The deck carries both blade motors of a robotic mower and shields the blades. The datum is the point in the blade plane straight below the cross pins, on the mower's centreline. The motor axes are 85 mm left and 28 ahead, and 85 right and 47 behind. Each motor is 57 mm across, with a 16 mm pilot and three M4 threads on a 36 mm circle; its face sits 22 mm up. The blade tips run on a 90 mm radius, and the 40 mm flange of each disc's hub reaches up to 11 mm. The disc itself stands up to 8 mm high within a 57 mm radius, and 9 mm beyond.

Two links, 68 mm wide, hold the deck by 8 mm cross pins 33 and 60 mm up. A cover of 67.8 mm closes over each motor on a foam seal squeezed to 1.35 mm, with three screws on a 40 mm radius at 55, 165 and 290° from its cable port, counter-clockwise from above. The ports face rearward on the left and forward on the right. The covers' cooling fins reach 41 mm from the motor axes. The blades work 20 to 100 mm above ground, where the chassis floor is 72 mm above them at the highest. Humps must lift the deck before they meet a blade, and the mower can push with 120 N. Yearly, 30,000.

Two round hoods joined by a waist follow the blade circles, which keeps the deck short. It is moulded in PP-GF30 with 3 mm walls, stiff enough to hold the motors and indifferent to wet grass.

The hem hangs 7 mm below the blades and clears their tips by about 5 mm. Ahead of the discs it is cut away to 14 mm above the blade plane, so that grass stands up into the cut. Ten skids cross this mouth, 36 mm apart and 3.6 mm thick, leaving 32 mm gaps. They reach down to the hem's level, so a hump rides on them and raises the deck. Their strength against a root, and the protection they give a foot, need testing.

Lugs outside the links take the pins, in holes cored by slides and then reamed, so the deck hangs with little play. A collar under each motor overlaps the hub by 2 mm and keeps clippings from the shaft. The motor screws pass holes sized for steel sleeves, because plastic under a screw head creeps. Bosses 1.35 mm above the roof set the squeeze of the covers' seals.

CAD program (build123d, mm):

```python
"""Deck."""

import math
from build123d import *

def tan(degrees):
    return math.tan(math.radians(degrees))


def polar(r, degrees, about=(0, 0)):
    return about[0] + r * math.cos(math.radians(degrees)), about[1] + r * math.sin(math.radians(degrees))


def oblong(x0, x1, y0, y1):
    return [(x0, y0), (x1, y0), (x1, y1), (x0, y1)]


def centred(size, at=(0, 0)):
    return oblong(at[0] - size[0] / 2, at[0] + size[0] / 2, at[1] - size[1] / 2, at[1] + size[1] / 2)


WALL = 3
RIB = 2.2
PIN_DRAFT = 0.6
CORNER_R, TRIM_R, ROOT_R = 1.5, 1.2, 0.8  # inside corners between walls and between thin walls, and the roots of ribs and bosses
BIG, SMALL = 4.2, 2.9  # thread-forming screws
PILOT = {BIG: 3.3, SMALL: 2.3}
BOSS = {BIG: 8.4, SMALL: 6.2}
SIDES = (1, -1)
PIN_D = 8
PIN_SPAN = 78
LUG_T = 4.5
LUG_R = 9
DISCS = [(85, -28), (-85, 47)]  # from the deck's pins
DECK_R, DECK_ROOF, DECK_HEM, DECK_MOUTH, DECK_PIN_Z = 98, 19, -7, 14, 33  # heights over the blades
SKIDS, SKID_PITCH, SKID_L, SKID_T, DECK_WAIST = 10, 36, 24, 3.6, (120, 124)
LINK_GAP = 27
MOTOR_D = 57
MOTOR_PCD = 36
COVER_SCREW_R = 40
COVER_ANGLES = (0, 110, 235)
COVER_SEAL = (2, 1.35)
FIN_R = (18, 41)
LIMITER = (6, 10, 0.8)


def twins(*solids):
    return [s for solid in solids for s in (solid, solid.mirror(Plane.YZ))]


def outline(corners, r=0, grow=0):
    """A polygon (x, y[, radius]) with rounded corners, offset outward by grow."""
    if sum(a[0] * b[1] - a[1] * b[0] for a, b in zip(corners, [*corners[1:], corners[0]])) < 0:
        corners = corners[::-1]
    points, turns = [Vector(c[0], c[1]) for c in corners], []
    for k, corner in enumerate(corners):
        u, v = (points[k] - points[k - 1]).normalized(), (points[(k + 1) % len(points)] - points[k]).normalized()
        tip = points[k] + Vector(u.Y + v.Y, -u.X - v.X) / (1 + u.dot(v)) * grow
        radius, half = corner[2] if len(corner) > 2 else r, math.acos(u.dot(v)) / 2
        radius = radius and max(radius + math.copysign(1, u.cross(v).Z) * grow, 0.3)
        reach = radius * math.tan(half)
        turns.append((tip - u * reach, tip + (v - u).normalized() * radius * (1 / math.cos(half) - 1), tip + v * reach))
    edges = []
    for turn, following in zip(turns, [*turns[1:], turns[0]]):
        if (turn[2] - turn[0]).length > 1e-6:
            edges.append(Edge.make_three_point_arc(*turn))
        if (following[0] - turn[2]).length > 1e-6:
            edges.append(Edge.make_line(turn[2], following[0]))
    return Wire(edges)


def prism(corners, z0, z1, r=0, grow=0, draft=0, on=Plane.XY):
    """An outline extruded from z0, where its size holds, to z1; draft narrows it on the way."""
    if not draft:
        return Solid.extrude(on.offset(z0) * Face(outline(corners, r, grow)), on.z_dir * (z1 - z0))
    ends = [(z0, grow), (z1, grow - abs(z1 - z0) * tan(draft))]
    return Solid.make_loft([on.offset(z) * outline(corners, r, g) for z, g in ends], ruled=True)


def rod(d, z0, z1, at=(0, 0), draft=0, on=Plane.XY):
    """A cylinder from z0, where its size holds, to z1; draft narrows it on the way."""
    foot = Plane(on.from_local_coords((at[0], at[1], z0)), x_dir=on.x_dir, z_dir=on.z_dir * math.copysign(1, z1 - z0))
    if not draft:
        return Solid.make_cylinder(d / 2, abs(z1 - z0), foot)
    return Solid.make_cone(d / 2, d / 2 - abs(z1 - z0) * tan(draft), abs(z1 - z0), foot)


def turned(profile):
    """A profile (radius, z) revolved about z."""
    return Solid.revolve(Face(Wire.make_polygon([(r, 0, z) for r, z in profile])), 360, Axis.Z)


def rib(a, b, root, tip, t=RIB):
    across = Vector(a[1] - b[1], b[0] - a[0]).normalized() * t / 2
    corners = [Vector(*a) - across, Vector(*b) - across, Vector(*b) + across, Vector(*a) + across]
    return prism([(c.X, c.Y) for c in corners], root, tip, draft=PIN_DRAFT)


def boss(screw, at, tip, root, on=Plane.XY):
    return rod(BOSS[screw], tip, root, at, -PIN_DRAFT, on)


def pilot(screw, at, mouth, floor, on=Plane.XY):
    return rod(PILOT[screw], mouth, floor, at, PIN_DRAFT, on)


def rounded(solid, r, where):
    """With a radius on the edges that where picks."""
    return solid.fillet(r, [edge for edge in solid.edges() if where(edge)])


def level_with(*heights):
    """Picks the edges that lie flat at one of these heights."""
    return lambda edge: any(all(abs((edge @ t).Z - z) < 0.01 for t in (0, 0.5, 1)) for z in heights)


def rooted(feature, z, r=ROOT_R):
    """A wall, rib or boss with the fillet at its root, where it leaves a floor whose face lies at z."""
    box = feature.bounding_box()
    floor = prism(centred((box.size.X + 20, box.size.Y + 20), tuple(box.center())), z, z + math.copysign(WALL, z - box.center().Z))
    rim = floor.edges()
    return rounded(feature + floor, r, lambda edge: level_with(z)(edge) and all((edge @ 0.5 - other @ 0.5).length > 0.01 for other in rim)) - floor


def cut(*tools):
    add(tools, mode=Mode.SUBTRACT)


def lug_plate(x, y, z, root):
    """A plate whose outer face lies at x, from its root to a round end about a pin at (y, z)."""
    way, inner = math.copysign(1, z - root), x - math.copysign(LUG_T, x)
    side = prism([(y - LUG_R - 2, root), (y - LUG_R, z + way * LUG_R, LUG_R - 1), (y + LUG_R, z + way * LUG_R, LUG_R - 1), (y + LUG_R + 9, root)], x - 9, x + 9, on=Plane.YZ)
    return side & prism(oblong(x, inner, y - 40, y + 40), root, z + way * 12, draft=PIN_DRAFT)


def cover_spots(side):
    return [polar(COVER_SCREW_R, a + 90 * side, DISCS[side < 0]) for a in (angle + 55 for angle in COVER_ANGLES)]


def motor_spots(at):
    return [polar(MOTOR_PCD / 2, a, at) for a in (0, 120, 240)]


def deck_pin_holes(d):
    return [rod(d, 28, 260, (0, z), on=Plane.YZ) for z in (DECK_PIN_Z, DECK_PIN_Z + LINK_GAP)]


def deck_waist():
    """Middle and lean of the straight part between the two discs."""
    return [(a + b) / 2 for a, b in zip(*DISCS)], math.degrees(math.atan2(DISCS[0][1] - DISCS[1][1], 2 * DISCS[0][0]))


def deck_hood(inset):
    middle, lean = deck_waist()
    waist = Pos(*middle) * Rot(0, 0, lean) * prism(centred(DECK_WAIST), DECK_HEM - inset, DECK_ROOF + WALL - inset, grow=-inset, draft=2)
    return waist.fuse(*(rod(2 * (DECK_R - inset), DECK_HEM - inset, DECK_ROOF + WALL - inset, at, 2) for at in DISCS))


def deck_mouth():
    """The hem is cut away ahead of the discs, so that grass stands up to the blades."""
    (x, y0), (_, y1) = DISCS
    return prism([(2 * x, -220), (2 * x, y0 - 35), (-2 * x, y1 - 35), (-2 * x, -220)], DECK_MOUTH, DECK_HEM - 5, draft=-3)


def skid(x):
    """A runner across the mouth: the ground meets it before the blades, and lifts the deck."""
    (cx, cy), (middle, lean) = DISCS[x < 0], deck_waist()
    y = cy - math.sqrt((DECK_R - WALL) ** 2 - (x - cx) ** 2)
    if abs(x) < SKID_PITCH:
        y = min(y, middle[1] + x * tan(lean) - (DECK_WAIST[1] / 2 - WALL) / math.cos(math.radians(lean)))
    levels = [(DECK_HEM, 6, 0.5), (DECK_MOUTH + 0.3, SKID_L, 0), (DECK_ROOF + 2, 5, 0.3)]  # z, length, loss of thickness
    return Solid.make_loft([Pos(0, 0, z) * outline(oblong(x - (SKID_T - less) / 2, x + (SKID_T - less) / 2, y - length, y + 3)) for z, length, less in levels], ruled=True)


pin_hole = PIN_D

top = DECK_ROOF + WALL
with BuildPart() as deck:
    add(deck_hood(0))
    cut(deck_mouth())
    add([skid((k - (SKIDS - 1) / 2) * SKID_PITCH) for k in range(SKIDS)])
    cut(rounded(deck_hood(WALL), CORNER_R, level_with(DECK_ROOF)))
    add(twins(rooted(lug_plate(PIN_SPAN / 2, 0, DECK_PIN_Z + LINK_GAP, top - 1), top, CORNER_R)))
    for side, at in zip(SIDES, DISCS):
        with Locations(at):
            add([turned([(MOTOR_D / 2 + 0.3, top - 1), (31, top - 1), (30.9, top + 4), (MOTOR_D / 2 + 0.6, top + 4)]),
                 rooted(turned([(23.6, DECK_ROOF + 1), (26.2, DECK_ROOF + 1), (25.9, 9), (23.9, 9)]), DECK_ROOF, TRIM_R)])
        add([boss(SMALL, spot, z, DECK_ROOF + 1) for spot in cover_spots(side) for z in (DECK_ROOF - 8.6, top + COVER_SEAL[1])])
        add([rib(polar(FIN_R[1] + 2, a + 90 * side, at), polar(92, a + 90 * side, at), top - 1, top + 4) for a in (-150, -120, -95, -45, 30)])
        cut(rod(16.2, DECK_ROOF - 1, top + 1, at), *(rod(LIMITER[0] - 0.06, DECK_ROOF - 1, top + 1, spot) for spot in motor_spots(at)),
            *(pilot(SMALL, spot, top + COVER_SEAL[1], DECK_ROOF - 6.8) for spot in cover_spots(side)))
    cut(*twins(*deck_pin_holes(pin_hole)))

result = deck.part
```
